Two belt drives run along the outer faces of a robot's forearm fork, one on each prong, and each needs a cover; with both sides that is 3,000 a year. From the wrist's tilt axis, a prong's face is 89.5 mm high with a round end, and runs back 186 mm to a collar that stands 6 mm proud. M4 threads 9 mm deep lie at 39 mm ahead on the centre line, and at 62 and 179 mm back, 36.5 mm above and below it. Pulleys up to 26 mm across stand 9 mm out at 0 and 105 mm on one side, and 8 mm out at 0 and 150 mm on the other. The robot works indoors to IP40, and users want to fix their own cable clips here.

One shape serves both prongs if it is symmetrical about the centre line and has room for both pulley layouts. That halves the tooling, so it is a single PC-ABS moulding.

It is 14 mm high with a 2.8 mm wall, which leaves 11.2 mm inside along the middle and about 2 mm over the tallest pulley. Toward the collar the top sinks to 8 mm to meet the lower step. The slope still clears the pulley at 150 mm by about 1 mm.

The half height is 44.3 mm, just inside the prong's edge, and the cover stops 0.5 mm short of the collar.

Five M4 screws sit in wells on 3.5 mm floors, with their heads below the surface.

Two raised bosses with blind holes 5.5 mm deep take the users' clips. Because they are blind, a screw can't reach the belt and dust can't get in.

CAD program (CadQuery, mm):

```python
"""Wrist cover. It lies with its rim on z = 0, the prong's face; the tilt axis is at x = -470, y = 0, and the collar lies toward +x."""

import math
import cadquery as cq

FOREARM = 470
COVER_WALL, COVER_DRAFT, WELL_FLOOR = 2.8, 2, 3.5
CLEARANCE = {3: 3.4, 4: 4.5, 5: 5.5, 6: 6.6, 8: 9}
HEAD = {3: (5.5, 2.5), 4: (7, 3), 5: (8.5, 4), 6: (10, 5)}  # cap screws: head, key
CLIP_HOLE = 5.5
COLLAR_END = -284
WRIST_COVER, WRIST_COVER_HALF = 14, 44.3
WRIST_COVER_SCREWS = [(-FOREARM - 39, 0), (-408, -36.5), (-408, 36.5), (-291, -36.5), (-291, 36.5)]
WRIST_COVER_BOSSES = [(-365, -33), (-365, 33)]


def tan(degrees):
    return math.tan(math.radians(degrees))


def cones(points, z, bottom, top, height):
    """Upright cones, given by their radii, standing at z."""
    cone = cq.Solid.makeCone(bottom, top, height)
    return (
        cq.Workplane("XY", origin=(0, 0, z))
        .pushPoints(points)
        .eachpoint(lambda loc: cone.moved(loc), useLocalCoordinates=True)
    )


def dome(wall, height, crown, run, edge, sweep):
    """A crowned lid over an outline; with a wall, the room inside it."""
    rim = height - crown - wall
    half, length = WRIST_COVER_HALF - wall, 260
    return (
        cq.Workplane("XY", origin=(-FOREARM + length / 2, 0, 0))
        .slot2D(length + 2 * half, 2 * half)
        .extrude(rim, taper=COVER_DRAFT)
        .faces(">Z")
        .wires()
        .toPending()
        .extrude(crown, taper=math.degrees(math.atan((run - wall) / crown)))
        .edges(cq.selectors.BoxSelector((-600, -60, rim - 0.1), (0, 60, rim + 0.1)))
        .fillet(edge - wall)
        .edges(">Z")
        .fillet(sweep - wall)
    )


def lid(wall):
    back, top = COLLAR_END - 0.5 - wall, WRIST_COVER - wall
    plan = (  # it sinks toward the collar
        cq.Workplane("XZ")
        .polyline([(-600, -1), (back, -1), (back - 0.3, top - 6), (back - 35, top + 1), (-600, top + 1)])
        .close()
        .extrude(60, both=True)
        .edges(cq.selectors.NearestToPointSelector((back - 0.3, 0, top - 6)))
        .fillet(3.5 - wall)
    )
    return dome(wall, WRIST_COVER, 3, 26, 7, 200).intersect(plan)


def bosses(points, z, d, height):
    """Screw bosses, left standing in a room."""
    return cones(points, z, d / 2, d / 2 + height * tan(COVER_DRAFT), height)


def wells(body, points, m, height, floor=WELL_FLOOR):
    """Cuts the screws' clearance holes and the wells for their heads."""
    hole, head = CLEARANCE[m] / 2, HEAD[m][0] / 2 + 0.4
    return body.cut(cones(points, 0, hole, hole + floor * tan(1), floor)).cut(
        cones(points, floor, head, head + height * tan(COVER_DRAFT), height)
    )


def make_wrist_cover():
    skin = lid(0).union(cones(WRIST_COVER_BOSSES, 10, 6, 5, WRIST_COVER + 2 - 10))
    room = (
        lid(COVER_WALL)
        .cut(bosses(WRIST_COVER_BOSSES, WRIST_COVER - CLIP_HOLE - 0.8, 8, 8))
        .cut(bosses(WRIST_COVER_SCREWS, 0, 14, 16))
    )
    cover = wells(skin.cut(room), WRIST_COVER_SCREWS, 4, 14)
    return cover.cut(cones(WRIST_COVER_BOSSES, WRIST_COVER + 2 - CLIP_HOLE, 1.6, 1.8, 8))


result = make_wrist_cover()
```
